Behind a robot's elbow is a service opening for a motor. The cover over it swings with the elbow, close past the upper arm.
1. Datum: on the seat plane, at the foot of the perpendicular from the elbow's axis, which lies 59.5 mm below; u runs down the seat, v across it, parallel to the axis.
2. The seat spans u = −77.9 to 77.5 mm and is 107 mm wide, with 4 mm corners. The opening is 134 by 85 mm, centred at u = −1.
3. M4 threads are at (−72, ±48) and (69, ±48).
4. A gasket closes to 0.8 mm.
5. The motor's end stands 7 mm out of the opening at u = 10, sloping to nothing at u = 50. Leave 15 mm over it for slack leads.
6. Everything must stay within 120 mm of the elbow's axis.
7. Coolant and knocks, IP67; 800 a year.

The swing decides the shape. The crown stands 35 mm off the seat, and a square box of that height would have its corners √(77.9² + 94.6²) = 123 mm from the elbow's axis, too far. So the back is a part-cylinder of 112 mm radius across the arm, with 12 mm rounded edges. It falls to a low flange at both ends, and the whole cover stays within about 101 mm.

Its crown is 4 mm thick. The hollow has upright sides, so the walls round it are as thick as the rim, 9.5 mm, but only 2.9 mm beside the two notches at the lower end. The hollow still leaves more than 15 mm over the motor's end.

This curved shell is sand cast in A356 aluminium, with 2 mm of stock on the rim, which is milled flat and then painted. The rim is 9.5 mm wide for the gasket. At the corners, 8.5 mm notches open outward and leave 3 mm under each M4 head, so the screws are short and a straight key reaches them.

The part in CadQuery (millimetres):

```python
"""Rear cover."""

import math
import cadquery as cq

ELBOW_RISE = 35
STOCK = 2
RIM = 10
SQUEEZED = 0.8
CLEARANCE = {3: 3.4, 4: 4.5, 5: 5.5, 6: 6.6}
TUBE_Y, TUBE_Z, TUBE_EDGE = 53.5, 53, 4  # half width and half height of the elbow's section, and the radius of its edges
BELLY_Z = -66
BACK_TILT, BACK_X = 10, 59.5  # the rear cover's seat leans forward, this far from the elbow's axis
DOME_R, DOME_X, DOME_Z, DOME_EDGE, DOME_WALL = 112, -17, -4, 12, 4
DOME_SCREWS, DOME_GRIP = [(u, side * 48) for u in (-72, 69) for side in (-1, 1)], 3  # down the seat, across it


def back_x(z, beyond=0):
    """Where the rear cover's seat lies at a height."""
    tilt = math.radians(BACK_TILT)
    return (BACK_X + beyond) / math.cos(tilt) - z * math.tan(tilt)


def on_seat(x, z):
    """A point of the elbow's x and z, as distances down the seat and out of it."""
    tilt = math.radians(BACK_TILT)
    return x * math.sin(tilt) - z * math.cos(tilt), x * math.cos(tilt) + z * math.sin(tilt) - BACK_X


def crown(r, half, edge):
    """A disc across the cover, with round edges."""
    x, z = on_seat(DOME_X, DOME_Z)
    return (
        cq.Workplane("XY", origin=(x, 0, z))
        .polyline([(0, -half - 5), (r - 50, -half - 2), (r, 1 - half), (r, half - 1), (r - 50, half + 2), (0, half + 5)])
        .close()
        .revolve(360, (0, 0, 0), (0, 1, 0))
        .edges(cq.selectors.RadiusNthSelector(-1))
        .fillet(edge)
    )


def plan(rim, radius, root):
    """The drafted block that bounds the cover, this far inside its outline."""
    top, low = (on_seat(back_x(z), z)[0] for z in (ELBOW_RISE + TUBE_Z - 1, BELLY_Z))
    height = 45 - root
    return (
        cq.Workplane("XY", origin=((top + low) / 2, 0, root))
        .sketch()
        .rect(low - top - 2 * rim, 2 * (TUBE_Y - rim))
        .vertices()
        .fillet(radius)
        .finalize()
        .extrude(height, taper=math.degrees(math.atan(1 / height)))
    )


def rear_cover_casting():
    """Built on its seat: z points out of the elbow, x runs down the seat."""
    flange = (
        cq.Workplane("XY", origin=(0, 0, -STOCK))
        .rect(2 * DOME_R, 2 * DOME_R)
        .extrude(STOCK + SQUEEZED + DOME_GRIP + 1.5)
    )
    body = crown(DOME_R, TUBE_Y, DOME_EDGE).union(flange).intersect(plan(0, TUBE_EDGE, SQUEEZED - STOCK))
    core = crown(DOME_R - DOME_WALL, TUBE_Y - DOME_WALL, DOME_EDGE - DOME_WALL).intersect(
        plan(RIM - 0.5, TUBE_EDGE + DOME_WALL, SQUEEZED - STOCK - 1)
    )
    return body.cut(core)


# rim
facing = cq.Workplane("XY", origin=(0, 0, SQUEEZED)).rect(170, 2 * TUBE_Y + 10).extrude(-6)
cover = rear_cover_casting().cut(facing)

# screw notches
notch = cq.Workplane("XY", origin=(4.5, 0, 0)).slot2D(9 + 8.5, 8.5).extrude(20)
for u, v in DOME_SCREWS:
    angle = math.degrees(math.atan2(v / abs(v), u / abs(u)))
    cover = cover.cut(notch.rotate((0, 0, 0), (0, 0, 1), angle).translate((u, v, SQUEEZED + DOME_GRIP)))

# screw holes
holes = (
    cq.Workplane("XY", origin=(0, 0, SQUEEZED))
    .pushPoints(DOME_SCREWS)
    .circle(CLEARANCE[4] / 2)
    .extrude(DOME_GRIP + 1)
)
cover = cover.cut(holes)

result = cover
```
